A charging dock guides its robot home with three infrared lamps. This part shapes their light into a left, a middle and a right beam.

- Datum: middle of the front edge of the lamp board, on its underside; x backward, z down, mm.
- The lamps sit side by side at y 0 and ±8, shining forward; their lenses begin 11 behind the edge.
- The dock's wall stands 2 ahead of the edge, with an opening 42 wide and 6.6 high directly under the board.
- The board's own two 2.9 screws pass at x 5, y ±25, from below.
- Middle beam: no more than 8° to either side.
- Outer beams: never inward of straight ahead, with a lane at least 15 wide between them.
- No light may leak between lamps.
- It shares a housing with a mains supply. 100,000 a year.

Two slits in line make a narrow beam without a lens. The mask is 11.2 deep and the middle slits are 1.4 wide, so the steepest ray leaves at atan(1.4 / 11.2) = 7°.

The outer lamps shine through a 1.4 slit at the back and a wide opening at the front that begins at the slit's outer edge, y 8.7. No ray can then turn inward, and a lane of 17 mm stays between the two outer beams.

Walls 1.4 thick separate three chambers. They are open at the top, where the board closes them, so one core forms chambers and slits together and no slide is needed. The outside leans by 3.5° for the mould.

ABS coloured with carbon black stops the infrared light, which many black dyes let through, and the V0 grade suits a housing with mains in it. Two ears, 1.4 thick, go under the board's own screws, so the mask needs no others.

CAD program (FreeCAD, mm):

```python
"""Beam mask. Parts the three beams: a middle one of 7 degrees to each side, and a left and a right one that leave a lane of 17 between them.

Drawn as it hangs in the dock, with x backward but z up; the brief's datum lies at (196, 0, 76.4).
"""

import math
import FreeCAD as App
import Part
from FreeCAD import Vector

DRAFT = 0.6  # degrees, on every deep face
SHUT_OFF = 3.5  # degrees, on edges along which the mould's halves shut on each other
SIDES = (1, -1)  # left, right
CLEAR = 3.2
BOARD_T = 1.6
BEACON_Z = 78
BEACON_SCREW = (201, 25)
MASK, MASK_Z, MASK_T = (195, 206.2, 19), 68.8, 1.4  # front, back, half its width
BEAM_PITCH, BEAM_SLIT = 8, 1.4


def mirrored_places(places):
    return [(x, side * y) for x, y in places for side in SIDES]


def joined(arcs):
    """A closed wire of the arcs, in order, with straight lines between them."""
    edges = []
    for arc, following in zip(arcs, arcs[1:] + arcs[:1]):
        edges += [arc, Part.makeLine(arc.Vertexes[-1].Point, following.Vertexes[0].Point)]
    return Part.Wire(edges)


def rect(x0, x1, y0, y1, z, radius=0):
    if not radius:
        corners = [(x0, y0), (x1, y0), (x1, y1), (x0, y1), (x0, y0)]
        return Part.makePolygon([Vector(x, y, z) for x, y in corners])
    centres = [
        (x1 - radius, y1 - radius),
        (x0 + radius, y1 - radius),
        (x0 + radius, y0 + radius),
        (x1 - radius, y0 + radius),
    ]
    return joined([
        Part.makeCircle(radius, Vector(x, y, z), Vector(0, 0, 1), 90 * i, 90 * (i + 1))
        for i, (x, y) in enumerate(centres)
    ])


def slot(a, b, width, z):
    """A slot along y, from a at the left to b at the right."""
    return joined([
        Part.makeCircle(width / 2, Vector(a[0], a[1], z), Vector(0, 0, 1), 0, 180),
        Part.makeCircle(width / 2, Vector(b[0], b[1], z), Vector(0, 0, 1), 180, 360),
    ])


def prism(x0, x1, y0, y1, start, end, radius=0, draft=DRAFT):
    """A rectangle extruded from start to end; it narrows on the way by the draft."""
    inset = abs(end - start) * math.tan(math.radians(draft))
    wide = rect(x0, x1, y0, y1, start, radius)
    narrow = rect(x0 + inset, x1 - inset, y0 + inset, y1 - inset, end, radius - inset if radius else 0)
    return Part.makeLoft([wide, narrow], True, True)


def mask_body():
    return prism(MASK[0], MASK[1], -MASK[2], MASK[2], BEACON_Z - BOARD_T, MASK_Z, radius=1, draft=SHUT_OFF)


def mask_rooms():
    """A chamber ahead of each lamp, with its slits; the outer two see only outward of their own line."""
    x0, x1, half = MASK
    side, half_slit = (BEAM_PITCH + MASK_T) / 2, BEAM_SLIT / 2
    start, end = BEACON_Z - BOARD_T, MASK_Z + MASK_T
    chamber = prism(x0 + MASK_T, x1 - MASK_T, MASK_T - side, side - MASK_T, start, end)
    slit = prism(x0 - 1, x1 + 1, -half_slit, half_slit, start, end)
    middle = chamber.fuse(slit).removeSplitter()
    left = prism(x0 + MASK_T, x1 - MASK_T, side, half - MASK_T, start, end).multiFuse([
        prism(x1 - 2, x1 + 1, BEAM_PITCH - half_slit, BEAM_PITCH + half_slit, start, end),
        prism(x0 - 1, x0 + 2, BEAM_PITCH + half_slit, half - MASK_T, start, end),
    ]).removeSplitter()
    right = left.mirror(Vector(0, 0, 0), Vector(0, 1, 0))
    return [middle, left, right]


top, screws = BEACON_Z - BOARD_T, mirrored_places([BEACON_SCREW])
mask = mask_body()
flange = Part.Face(slot(*screws, 7, top - MASK_T)).extrude(Vector(0, 0, MASK_T))
mask = mask.fuse(flange).removeSplitter()
for room in mask_rooms():
    mask = mask.cut(room)
for x, y in screws:
    mask = mask.cut(Part.makeCylinder(CLEAR / 2, MASK_T + 2, Vector(x, y, top - MASK_T - 1)))

result = mask.removeSplitter()
Part.show(result)
```
